- Job: pass torque from the third carrier of a finger's planetary reducer to the last stage's three planets.
- Planets: 15 teeth, module 0.2, 25° pressure angle, 4.3 mm wide, on a 2.7 mm radius. The last stage must reduce 4.5:1 inside a ring of 42 teeth.
- Carrier: a steel plate 1.2 mm thick, on the same axis. The planets' space beyond it is 4.4 mm long.
- The sun and its carrier float together, so that the planets share the load.
- Torque 0.15 Nm rated, 0.26 Nm peak, both directions. Grease.
- Yearly need: 1,000.

The ratio and the ring fix the count: 42 / (4.5 - 1) = 12 teeth. That leaves a root diameter of only 1.9 mm, with little room for a key or cross pin. So the teeth run the whole length, and the same teeth key the sun in a matching seat in the carrier plate.

The length is 1.2 mm for the plate plus 4.4 mm for the planets, 5.6 mm in all. With one section from end to end, it can be parted from toothed 16MnCr5 wire with no gear cutting. At peak the core sees 16 × 0.26 Nm / (π × 1.9³ mm³) = 193 MPa in torsion. The flanks are the harder case, so the piece is case-hardened. Teeth are thinned by 0.015 mm for running play.

The model, in FreeCAD:

```python
"""Long sun."""

from math import acos, cos, pi, radians, sin, tan

import FreeCAD as App
import Part
from FreeCAD import Vector

GEAR_MODULE = 0.2
SUN_TEETH = 12
GEAR_PRESSURE = 25
GEAR_THINNING = 0.015
CARRIER_T = 1.2
OUTPUT_PINS = 4.4


def gear_radius(teeth, modules=0.0):
    return GEAR_MODULE * (teeth / 2 + modules)


def spur_outline(teeth, root=-1.25, crest=1.0, thicker=-GEAR_THINNING):
    """Involute teeth with round roots, one of them toward +x; root and crest in modules from the pitch circle."""
    pitch, alpha, involute = gear_radius(teeth), radians(GEAR_PRESSURE), lambda a: tan(a) - a
    base, bottom, top = pitch * cos(alpha), gear_radius(teeth, root), gear_radius(teeth, crest)
    foot, head = max(base, bottom), min(top, gear_radius(teeth, 1))

    def spot(k, r, side=0):
        a = 2 * pi * k / teeth + side * ((pi * GEAR_MODULE / 2 + thicker) / 2 / pitch + involute(alpha) - involute(acos(min(base / r, 1))))
        return Vector(r * cos(a), r * sin(a), 0)

    edges = []
    for k in range(teeth):
        for points in (
            [spot(k, r, -1) for r in (foot, pitch, head)],
            [spot(k, head, -1), spot(k, top), spot(k, head, 1)],
            [spot(k, r, 1) for r in (head, pitch, foot)],
            [spot(k, foot, 1), spot(k + 0.5, bottom), spot(k + 1, foot, -1)],
        ):
            edges.append(Part.Arc(*points).toShape())
    return Part.Face(Part.Wire(edges))


LONG_SUN_LENGTH = CARRIER_T + OUTPUT_PINS
teeth = SUN_TEETH
width = LONG_SUN_LENGTH

result = spur_outline(teeth).extrude(Vector(0, 0, width))
Part.show(result)
```
